Two joints of a monitor arm use the same fork, so we need 200,000 a year for 100,000 arms. Measure from the pivot, which is upright, at mid-height of the link.

In the fork swings a link 30 mm high and 15 mm wide, which runs 12 mm past the pivot, with a 1 mm nylon washer above and below. It should swing at least 100° each way. The pivot bolt goes in from above: 14 mm head, a small radius beneath it, a plain 8.02 mm shank, and M8 thread from 35 mm below the head to its end at 45 mm. The bolt must be adjustable for drag and take a 4 mm lock nut underneath.

The fork's flat back is welded to the next piece, 19 mm from the pivot; the smallest such piece is a 30 x 15 mm tube end. The worst joint carries 22 N m of bending, and half more in test.

Folding a U from strip gives both ears and the back in one stroke sequence, so it is a progressive-die piece in 4 mm S355. The ears are then drilled in line.

Link and washers stack to 32 mm, and the ears stand 32.3 mm apart; the bolt draws in the rest. The upper ear is reamed to 8.1 mm for the plain shank, with a small countersink that clears the radius under the head. The lower ear is tapped M8, so the bolt sets the drag without a loose nut. That ear begins 36.3 mm below the head, past the start of the thread; in 2.5 mm strip it would begin at 34.8 mm and bind.

The back wall is 15 mm from the pivot, just clear of the link's corners at 14.2 mm. At 22 mm wide it lets the link swing almost 120°.

As a couple, 22 N m puts about 610 N on each ear: 11 MPa across the hole with the link straight, and 28 MPa at the back wall with the link at right angles. A 6 mm hole in the back pilots the strip and vents the welded tube.

The model, in CadQuery:

```python
"""Link fork."""

import cadquery as cq

M8 = 8
STRAP, STRAP_R = 4, 3.2
PILOT_HOLE = 6
LINK_H = 30
PIVOT_BORE = 8.1
PIVOT_MOUTH = 9
FORK_W, FORK_REACH = 22, 15
FORK_PLAY = 0.3  # lets link and washers in; drawn open, though the pivot bolt bends the ears shut
NYLON_T = 1
FORK_GAP = LINK_H + 2 * NYLON_T + FORK_PLAY

# The space between the cheeks, open at the nose and wider than the strap
gap = (
    cq.Workplane("XY")
    .box(FORK_W + FORK_REACH, 2 * FORK_W, FORK_GAP, centered=(False, True, True))
    .translate((-FORK_W, 0, 0))
    .edges("|Y and >X")
    .fillet(STRAP_R)
)

# A U of sheet, its pivot along z and its web at x = FORK_REACH
u = (
    cq.Workplane("XY")
    .moveTo(FORK_REACH + STRAP, FORK_W / 2)
    .lineTo(0, FORK_W / 2)
    .threePointArc((-FORK_W / 2, 0), (0, -FORK_W / 2))
    .lineTo(FORK_REACH + STRAP, -FORK_W / 2)
    .close()
    .extrude(FORK_GAP / 2 + STRAP, both=True)
    .edges("|Y and >X")
    .fillet(STRAP_R + STRAP)
    .cut(gap)
)

# Holes of lower cheek, web and upper cheek
lower = cq.Workplane("XY").circle(M8 / 2).extrude(-FORK_GAP)
web = cq.Workplane("YZ").circle(PILOT_HOLE / 2).extrude(2 * FORK_REACH)

result = (
    u.cut(lower)
    .cut(web)
    .faces(">Z")
    .workplane(origin=(0, 0, 0))
    .cskHole(PIVOT_BORE, PIVOT_MOUTH, 90, depth=STRAP)
)
```
